The moving block of a ball screw stage, 1,500 a year, joins the screw's nut, the guide block below it and the customer's tool. Heights are from the screw axis, lengths from the guide block's middle.

- Guide block: 27 × 45.4 mm overall, top face 17.5 mm below the axis, with four M3 threads on a 20 mm square, 3.5 mm deep.
- The base's side walls end 19 mm below the axis.
- Nut: plain cylinder 28 × 45 mm on a 16 mm screw, with a 90° vee groove 2 mm deep all round, 6.75 mm from its motor end. That end must lie 29.5 mm toward the motor and stay exposed, as it is the travel stop.
- Thrust 376 N both ways, 1,000 N at stall; payload 300 N.
- Tool: four M4 threads on a 30 mm square, on a face more than 14.5 mm above the axis.
- Switch flags: two M4 threads on each side, 18 mm apart.
- 174 mm is free for a 100 mm stroke, with at least 5 mm spare at each end.

Everything crowds round the nut, so one piece milled from 6061-T6 bar, 60 × 42 × 33 mm, does all the joining.

The nut enters from the motor side into a 28 mm seat, 45.5 mm deep, and stops on a shoulder. An M6 cone point screw in each 7 mm side wall enters the vee groove 0.25 mm off its centre and so wedges the nut against the shoulder. Toward the motor, stall puts 500 N on each cone, and the 45° flank turns that into 500 N along the set screw. Tightening to 1.5 N m gives about 1,250 N.

Four 6.2 mm access holes run down through the seat to the guide block's screws, whose heads rest on a 3 mm floor below the nut. They must go in before it. These holes are drilled before the seat is bored.

The M4 load threads are 7.5 mm deep, and their drill holes end about 0.8 mm short of the seat. Above the nut only 1 mm of metal is left, the price of a low load face. A shallow pocket underneath fits over the guide block.

The part in CadQuery (millimetres):

```python
"""Carriage.

z = 0 is its underside, 18 mm below the screw axis; x = 0 is the guide block's middle, and the motor lies toward -X.
AXIS_H and CARRIAGE_Z are heights above the stage's mounting face.
"""

import math
import cadquery as cq

AXIS_H = 43
WIDTH = 42
EDGE = 0.3  # edge break and chamfer of holes
DRILL_POINT = 140
TAP_DRILL = {3: 2.5, 4: 3.3, 5: 4.2, 6: 5}
CARRIAGE_L, CARRIAGE_H, CARRIAGE_Z = 60, 33, 25
CARRIAGE_AXIS = AXIS_H - CARRIAGE_Z
LOAD_HOLES, LOAD_THREAD, LOAD_DEPTH = 30, 4, 7.5
FLANK_SPAN, FLANK_THREAD, FLANK_DEPTH = 18, 4, 5.5
TAP_OVER = 1.2  # the drill goes this far past a blind thread
LOCK_X = -22.5
LOCK_THREAD = 6
ACCESS_D, BLOCK_HOLE, BLOCK_FLOOR = 6.2, 3.4, 3
NUT_SEAT_DEPTH, SCREW_PASS = 45.5, 19
BLOCK_SEAT = (54, 27.05, 0.5, 4.5)  # length, width, depth, corner radius; takes the MGN12H block
NUT_D = 28
BLOCK_HOLES = 20


def pair(span, y=0):
    return [(-span / 2, y), (span / 2, y)]


def square(side):
    return pair(side, -side / 2) + pair(side, side / 2)


def point_length(d):
    return d / 2 / math.tan(math.radians(DRILL_POINT / 2))


def hole(*steps, mouth=EDGE, point=False):
    """What drills take out below z = 0: steps of (diameter, depth), a chamfered mouth and the last drill's point."""
    (first, _), (last, depth) = steps[0], steps[-1]
    outline, top = [(0, 0), (first / 2 + mouth, 0)], mouth
    for d, end in steps:
        outline += [(d / 2, -top), (d / 2, -end)]
        top = end
    outline.append((0, -depth - point * point_length(last)))
    return cq.Workplane("XZ").polyline(outline).close().revolve(360, (0, 0, 0), (0, 1, 0))


def blind_thread(d, depth):
    return hole((d, depth), (TAP_DRILL[d], depth + TAP_OVER), point=True)


def drill(body, tool, origins, normal):
    """Cut the tool into the body at each origin, with the normal pointing out of the material."""
    for origin in origins:
        place = cq.Plane(origin=origin, normal=normal).location
        body = body.cut(cq.Workplane(obj=tool.val().moved(place)))
    return body


FLANK_HOLES = [(0, CARRIAGE_H / 2 + side * FLANK_SPAN / 2) for side in (-1, 1)]

seat_l, seat_w, seat_depth, seat_r = BLOCK_SEAT
seat = cq.Workplane("XY").rect(seat_l, seat_w).extrude(seat_depth).edges("|Z").fillet(seat_r)
carriage = (
    cq.Workplane("XY")
    .box(CARRIAGE_L, WIDTH, CARRIAGE_H, centered=(True, True, False))
    .edges()
    .chamfer(EDGE)
    .cut(seat)
)
carriage = drill(carriage, hole((NUT_D, NUT_SEAT_DEPTH)), [(-CARRIAGE_L / 2, 0, CARRIAGE_AXIS)], (-1, 0, 0))
carriage = drill(carriage, hole((SCREW_PASS, CARRIAGE_L / 2)), [(CARRIAGE_L / 2, 0, CARRIAGE_AXIS)], (1, 0, 0))
carriage = drill(
    carriage,
    blind_thread(LOAD_THREAD, LOAD_DEPTH),
    [(x, y, CARRIAGE_H) for x, y in square(LOAD_HOLES)],
    (0, 0, 1),
)
carriage = drill(
    carriage,
    hole((ACCESS_D, CARRIAGE_H - seat_depth - BLOCK_FLOOR), (BLOCK_HOLE, CARRIAGE_H)),
    [(x, y, CARRIAGE_H) for x, y in square(BLOCK_HOLES)],
    (0, 0, 1),
)
for side in (-1, 1):
    carriage = drill(
        carriage,
        blind_thread(FLANK_THREAD, FLANK_DEPTH),
        [(x, side * WIDTH / 2, z) for x, z in FLANK_HOLES],
        (0, side, 0),
    )
    carriage = drill(
        carriage,
        hole((LOCK_THREAD, WIDTH / 2)),
        [(LOCK_X, side * WIDTH / 2, CARRIAGE_AXIS)],
        (0, side, 0),
    )

result = carriage
```
